When a robot's elbow overruns its travel, polyurethane buffers on the upper arm must meet something solid on the elbow's gearbox. The gearbox flange is 244 mm across and 28 thick, round a nose 190 mm across; on its 216 mm bolt circle it has a reamed 10 mm hole, 16 deep, at 0° and holes for M10 screws into the elbow at ±15°. The buffers are 25 mm across, centred at 110 mm radius and 28 mm above the flange, and at the ends of travel the middles of their faces, 15 mm in front of radial seats, stand at −26.2° and +31.2° and should touch within 2° more; the drive can push with 2,690 N m, a 6 mm pin must pass radially at 0°, 36 mm up, into the arm's hub for zeroing, and 300 are wanted a year.

The push is 2,690 / 0.110 = 24.5 kN, so this is a solid block of C45, milled from bar as a ring segment. Its end faces are radial, at −24.5° and +29.5°, and the buffers first touch, at their inner edges, about 1° past the travel.

The inner radius of 97 mm clears the nose by 2 mm, and the outer radius of 122 ends level with the flange. At 42 mm high, the faces reach past the buffer's top, at 40.5.

Two M10 screws, at about 40 kN each, hold some 12 kN by friction. A 10 mm dowel at 0° takes the rest, 12.5 kN or about 160 MPa in shear, so the screws are not sheared. Their heads sink 20 mm into the block, which leaves 22 mm under the head and allows a 70 mm screw. A reamed 6 mm hole runs through radially at 36 mm for the zeroing pin.

The part in build123d (millimetres):

```python
"""Axis 3 stop. It stands on the flange at z = 0, round the gearbox's axis; the brief's 0 degrees lies at -37.5 degrees here."""

import math
from typing import NamedTuple
from build123d import *

CLEAR = {3: 3.4, 4: 4.5, 5: 5.5, 6: 6.6, 8: 9, 10: 11, 12: 13.5, 16: 17.5}
ZERO_W = 6
DOWEL_BITE = 0.02


def facing(way, x=0, y=0, z=0):
    """The plane through a point that looks along "+X", "-Y" and so on."""
    normal = [int(way[0] + "1") * (way[1] == axis) for axis in "XYZ"]
    return Plane((x, y, z), x_dir=(0, 1, 0) if way[1] == "X" else (1, 0, 0), z_dir=normal)


def radial(r, angle, z):
    """The plane that looks outward from the z axis."""
    return Plane(Rot(0, 0, angle) * facing("+X", r, 0, z).location)


def polar(r, angle, at=(0, 0)):
    return at[0] + r * math.cos(math.radians(angle)), at[1] + r * math.sin(math.radians(angle))


def circle_of(d, count, first=0):
    return [polar(d / 2, first + 360 * k / count) for k in range(count)]


def corners_of(w, h):
    return [(w / 2, h / 2), (-w / 2, h / 2), (-w / 2, -h / 2), (w / 2, -h / 2)]


class Holes(NamedTuple):
    """Like holes in a face; the plane looks out of the metal. depth: of the thread, if they have one."""

    plane: Plane
    points: list
    d: float
    depth: float
    pitch: float = 0
    through: bool = False
    sink: tuple = (0, 0)  # counterbore: diameter, depth
    reamed: bool = False

    @property
    def core(self):
        return round(self.d - self.pitch + 0.001, 1) if self.pitch else self.d

    @property
    def drilled(self):
        return self.depth + (0 if self.through else 2.5 * self.pitch)

    def places(self, lift=0):
        return [self.plane.location * Pos(u, v, lift - self.sink[1]) for u, v in self.points]

    def threads(self):
        ends = [[[*self.plane.from_local_coords((u, v, -h))] for h in (0, self.depth)] for u, v in self.points]
        return [{"male": False, "d": self.d, "pitch": self.pitch, "from": a, "to": b} for a, b in ends]


def clearing(plane, points, size, depth, sink=(0, 0)):
    return Holes(plane, points, CLEAR[size], depth, through=True, sink=sink)


def reamed(plane, point, d, depth, through=False):
    return Holes(plane, [point], d, depth, through=through, reamed=True)


class Seat(NamedTuple):
    """A round machined seat or spot face that rises from its plane. hollow: what is open in its floor."""

    plane: Plane
    d: float
    height: float
    hollow: float = 0
    lead: float = 0


class Flat(NamedTuple):
    """A machined rectangle with round corners that rises from its plane."""

    plane: Plane
    w: float
    h: float
    r: float
    height: float


class Reducer(NamedTuple):
    """A reducer with its own output bearing. The flange's seating face is z = 0 and the output points up."""

    flange: tuple  # diameter, thickness
    nose: tuple  # diameter, length of the case in front of the flange
    pilot: tuple  # diameter, length behind the flange
    output: tuple  # diameter, height of its face
    bore: float
    bolts: tuple  # circle, count, first angle, size
    cord: float  # of its O-rings


REDUCER_3 = Reducer((244, 28), (190, 24), (190, 27), (166, 63), 25, (216, 12, 7.5, 10), 2.5)


def case_circle(reducer):
    return circle_of(*reducer.bolts[:3])


ZERO_3_ANGLE, ZERO_3_Y = -37.5, -121
SEAT_3_Y = -57
STOP_3_ARC, STOP_3_R, STOP_3_H, STOP_3_SINK = (-62, -8), (97, 122), 42, 20
STOP_3_DOWEL, STOP_3_DOWEL_POINT = (10, 30), polar(REDUCER_3.bolts[0] / 2, ZERO_3_ANGLE)  # takes the blow off the screws
STOP_3_POINTS = case_circle(REDUCER_3)[10:]


def path_of(corners, closed=True):
    """Lines and arcs through corners (u, v) or (u, v, radius): (start, end) or (start, middle, end) for each."""
    spots, stops = [Vector(c[0], c[1]) for c in corners], []
    for k, (corner, spot) in enumerate(zip(corners, spots)):
        if len(corner) < 3 or not corner[2]:
            stops.append([spot])
            continue
        back, on = (spots[k - 1] - spot).normalized(), (spots[(k + 1) % len(spots)] - spot).normalized()
        half = math.radians(back.get_angle(on)) / 2
        reach = corner[2] / math.tan(half)
        stops.append([spot + back * reach, spot + (back + on).normalized() * (corner[2] / math.sin(half) - corner[2]), spot + on * reach])
    return joined(stops, closed)


def joined(stops, closed=True):
    pieces = []
    for k, stop in enumerate(stops):
        if len(stop) == 3:
            pieces.append(stop)
        if (closed or k + 1 < len(stops)) and (stop[-1] - stops[(k + 1) % len(stops)][0]).length > 1e-6:
            pieces.append([stop[-1], stops[(k + 1) % len(stops)][0]])
    return pieces


def edges_of(pieces):
    return [(Edge.make_three_point_arc if len(points) == 3 else Edge.make_line)(*points) for points in pieces]


def face_of(pieces):
    with BuildSketch() as sketch:
        make_face(edges_of(pieces))
    return sketch.sketch


def outline(corners):
    """A polygon with rounded corners."""
    return face_of(path_of(corners))


def turned(profile, plane=Plane.XY):
    """A profile (radius, height) revolved about the plane's z."""
    with BuildPart() as part:
        revolve(outline(profile).moved(Plane.XZ.location), Axis.Z)
    return part.part.moved(plane.location)


def raised(sketch, plane, amount, taper=0, edge=0):
    """A sketch extruded from a plane, forward or back, with draft and a rounded far edge."""
    way = plane.z_dir * math.copysign(1, amount)
    with BuildPart() as part:
        extrude(sketch.moved(plane.location), abs(amount), way, taper=taper)
        if edge:
            fillet(part.faces().sort_by(Axis((0, 0, 0), way))[-1].edges(), edge)
    return part.part


def slab(w, h, r=0, at=(0, 0)):
    return outline([(u + at[0], v + at[1], r) for u, v in corners_of(w, h)])


def cutters(feature):
    """What a machined feature takes away."""
    if isinstance(feature, Seat):
        r, top, lead = feature.d / 2, feature.height, feature.lead
        return [turned([(0, 0), (r, 0), *([(r, top - lead), (r + lead, top)] if lead else [(r, top)]), (0, top)], feature.plane)]
    if isinstance(feature, Flat):
        return [raised(slab(feature.w, feature.h, feature.r), feature.plane, feature.height)]
    over, (sink_d, sink) = 3, feature.sink
    steps = [(sink_d / 2, over), (sink_d / 2, -sink), (feature.d / 2, -sink)] if sink else [(feature.d / 2, over)]
    end = -feature.depth - over * feature.through
    steps += [(feature.d / 2, end)]
    if feature.pitch and not feature.through:
        steps += [(feature.core / 2, end), (feature.core / 2, -feature.drilled)]
    tool = turned([(0, over), *steps, (0, steps[-1][1])])
    return [tool.moved(feature.plane.location * Pos(u, v)) for u, v in feature.points]


def machine(*features):
    """Cuts seats, flats and holes into the part that is being built."""
    add([tool for feature in features for tool in cutters(feature)], mode=Mode.SUBTRACT)


STOP_3_HOLES = clearing(facing("+Z", z=STOP_3_H), STOP_3_POINTS, 10, STOP_3_H, (17.5, STOP_3_SINK))
STOP_3_DOWEL_HOLE = reamed(facing("+Z", z=STOP_3_H), STOP_3_DOWEL_POINT, STOP_3_DOWEL[0] - DOWEL_BITE, STOP_3_H, True)
STOP_3_ZERO = reamed(radial(STOP_3_R[1], ZERO_3_ANGLE, SEAT_3_Y - REDUCER_3.flange[1] - ZERO_3_Y), (0, 0), ZERO_W, STOP_3_R[1] - STOP_3_R[0], True)


def stop_3_outline():
    inner, outer = ([Vector(*polar(r, a)) for a in (STOP_3_ARC[0], sum(STOP_3_ARC) / 2, STOP_3_ARC[1])] for r in STOP_3_R)
    return face_of(joined([outer, inner[::-1]]))


with BuildPart() as part:
    extrude(stop_3_outline(), STOP_3_H, (0, 0, 1))
    machine(STOP_3_HOLES, STOP_3_DOWEL_HOLE, STOP_3_ZERO)

result = part.part
```
